Design the hand lever of a door latch for a cleanroom cabinet. It turns on a 5 mm pin, the datum; "behind" is towards the door frame.

- Runs in a slot 17 mm wide in the latch body, whose front lies 8 mm before the pin and is closed from 36 to 65 mm below it
- Shut, it holds an 8 mm roller, 9.4 mm long on a 4 mm pin, 28 mm behind the datum and level with it
- The roller grips a fixed hook, 5 mm wide, that starts 11 mm behind the datum and rises 15 mm above it; the lever must clear it throughout
- Opens by 35°, handle outward, on to a 4 mm stop pin 18.1 mm behind and 23 mm below
- A lock bolt can drop to 34 mm above the datum, 15.7 mm behind it, and must then block the lever
- The seal loads the roller with 120 N; a gloved hand may need 30 N at most
- Survives 50 N on the handle
- 240 a year

Hand force sets the length. The handle reaches 165 mm below the pin, so a hand pulls at about 157 mm: 120 x 28 / 157 = 21 N before friction. It bows outward to leave room for gloved fingers. At the grip it is 16 x 10 mm, and 50 N bends it with 50 x 97 / 267 = 18 MPa.

The lever is 16 mm wide in its 17 mm slot. A 10 mm fork takes the roller and passes 2.5 mm clear on each side of the hook, between two 3 mm cheeks. The fork's roof is sloped so that it lies level over the hook when the lever is lifted.

Above the pin a tail rises to 40 mm. The bolt covers its top 6 mm, where the metal is solid. A heel under the pin rests on the closed part of the body's front and stops the lever when shut.

Fork, bowed handle and tail would be a long milling job, so it is investment cast in stainless steel and polished. Only the 7 mm bore for two bushes and the tight hole for the roller's pin are reamed.

The model, in CadQuery:

```python
"""Latch lever."""

import math
import cadquery as cq

LATCH_FRONT = -8
CAST_R = 1  # edges and roots of the investment castings
LEVER_W = 16
LEVER_FORK = 10
LEVER_L = 165
LEVER_SWING = 35
LEVER_TAIL, GRIP_Y, GRIP_Z, GRIP_T, TIP_Y, TIP_T = (14, 40), -28, -60, 10, -25, 8  # the handle bows out to its grip and tapers to the tip
ROLLER_ARM = 28
ROLLER_PIN = 4
NOSE_R = 6.5
DOWEL_PRESS = 0.02  # the dowels' holes are reamed so much under size
LEVER_BUSH = (7, 5)
HOOK_Y = 11
HOOK_TOP = 15
HOOK_ROOM = 2.5  # before and over the hook, in the fork of the lifted lever


def outline(*corners):
    """A polygon; a corner (u, v, r) is rounded."""
    points = [corner[:2] for corner in corners]
    shape = cq.Sketch().polygon(points + points[:1])
    for corner in corners:
        if len(corner) == 3:
            nearest = cq.selectors.NearestToPointSelector((corner[0], corner[1], 0))
            shape = shape.reset().vertices(nearest).fillet(corner[2])
    return shape.reset()


def lever_fork():
    """The slot that takes the roller and the keeper's hook. Its roof lies level when the lever is lifted, and over it the tail is solid."""
    swing = math.radians(LEVER_SWING)
    y, z = HOOK_Y - HOOK_ROOM, HOOK_TOP + HOOK_ROOM
    root_y = y * math.cos(swing) - z * math.sin(swing)
    root_z = y * math.sin(swing) + z * math.cos(swing)
    roof = root_z + (40 - root_y) * math.tan(swing)
    return (
        cq.Workplane("YZ", origin=(-LEVER_FORK / 2, 0, 0))
        .placeSketch(outline((9, -10), (40, -10), (40, roof), (root_y, root_z, 4), (9, 3, 10)))
        .extrude(LEVER_FORK)
        .edges("not |X")
        .fillet(CAST_R)
    )


def lever_casting():
    """Handle below, forked nose with the roller toward the jamb, and a tail above that the lock's bolt blocks."""
    tail = [(LEVER_TAIL[0], 12, 4), (*LEVER_TAIL, 1.5), (LATCH_FRONT / 2, LEVER_TAIL[1], 4), (LATCH_FRONT, 8, 20)]
    handle = [(-24, -18, 30), (GRIP_Y, GRIP_Z, 200), (TIP_Y, -LEVER_L - 1), (TIP_Y + TIP_T, -LEVER_L - 1), (GRIP_Y + GRIP_T, GRIP_Z, 10)]
    heel = [(LATCH_FRONT, -48, 3), (LATCH_FRONT, -24, 6), (4, -NOSE_R, 6)]
    profile = outline((ROLLER_ARM, -NOSE_R), (ROLLER_ARM, NOSE_R), (ROLLER_ARM - 3, NOSE_R, 10), *tail, *handle, *heel)
    nose = cq.Workplane("YZ", origin=(-LEVER_W / 2, ROLLER_ARM, 0)).circle(NOSE_R).extrude(LEVER_W)
    # round tip
    tip = cq.Workplane("XZ", origin=(0, LEVER_L, 0)).slot2D(2 * LEVER_L, LEVER_W, 90).extrude(2 * LEVER_L)
    return (
        cq.Workplane("YZ", origin=(-LEVER_W / 2, 0, 0))
        .placeSketch(profile)
        .extrude(LEVER_W)
        .union(nose)
        .intersect(tip)
        .edges("not |X")
        .fillet(CAST_R)
        .cut(lever_fork())
    )


lever = (
    lever_casting()
    .copyWorkplane(cq.Workplane("YZ", origin=(LEVER_W / 2, 0, 0)))
    .pushPoints([(0, 0)])
    .hole(LEVER_BUSH[0])
    .pushPoints([(ROLLER_ARM, 0)])
    .hole(ROLLER_PIN - DOWEL_PRESS)
)

result = lever
```
